The welded frame of our driverless pallet truck is open at its right front corner, ahead of the drive wheel. Close that gap with one piece that ties the front plate to the side cheek.

Sizes are from the truck's centre line (x), its front (y) and the floor (z). The front plate's rear face is at y 107 and its side edge at x 252, from z 118 to 370. The cheek's inner face is at x 342 and its front edge at y 178, from z 150 upward. The drive unit turns about x 220, y 277 and sweeps a radius of 135 up to z 276; a gear ring starts at z 290.

Assume that the full drive thrust of 3.9 kN passes through the piece. Indoor use, dust. 200 a year.

The two edges to be joined lie 115 mm apart on a diagonal, so a flat rectangle 116 mm long does the job without a bend. I laser-cut it from 10 mm S355, like the plates that it is welded to. It runs from corner to corner, which leaves an open angle for a fillet weld at each end.

The thickness lies on the wheel's side of the diagonal. The inner face is then 142.5 mm from the steering axis and clears the turning drive unit by 7.5 mm.

It reaches from z 150, the cheek's lower edge, to z 290, where the gear ring begins. Over that section of 140 x 10 mm the thrust gives 3.9 kN / 1,400 mm² = 3 MPa, so strength doesn't set the thickness. Powder coat goes on with the finished frame.

The model, in build123d:

```python
"""Corner stay. It closes the frame in front of the drive wheel, from the front plate to the cheek.

Drawn in its own frame: x runs along the diagonal from the front plate to the cheek, y through the thickness toward the wheel, z up from the floor.
In the truck its origin lies at x 251, y 107, and it is turned by 38.4 degrees about z.
"""

import math
from build123d import *

CHEEK_X = 342
CHEEK_FRONT = 178
CHEEK_BOTTOM = 150
FRONT_PLATE_Y = 82
FRONT_PLATE_T = 25
FRONT_PLATE_HALF = 252
STAY, STAY_T, STAY_ZS = [(FRONT_PLATE_HALF - 1, FRONT_PLATE_Y + FRONT_PLATE_T), (CHEEK_X, CHEEK_FRONT + 1)], 10, (CHEEK_BOTTOM, 290)


def block(xs, ys, zs, mode=Mode.ADD):
    with Locations((sum(xs) / 2, sum(ys) / 2, sum(zs) / 2)):
        Box(abs(xs[1] - xs[0]), abs(ys[1] - ys[0]), abs(zs[1] - zs[0]), mode=mode)


with BuildPart() as stay:
    block((0, math.dist(*STAY)), (0, STAY_T), STAY_ZS)

result = stay.part
```
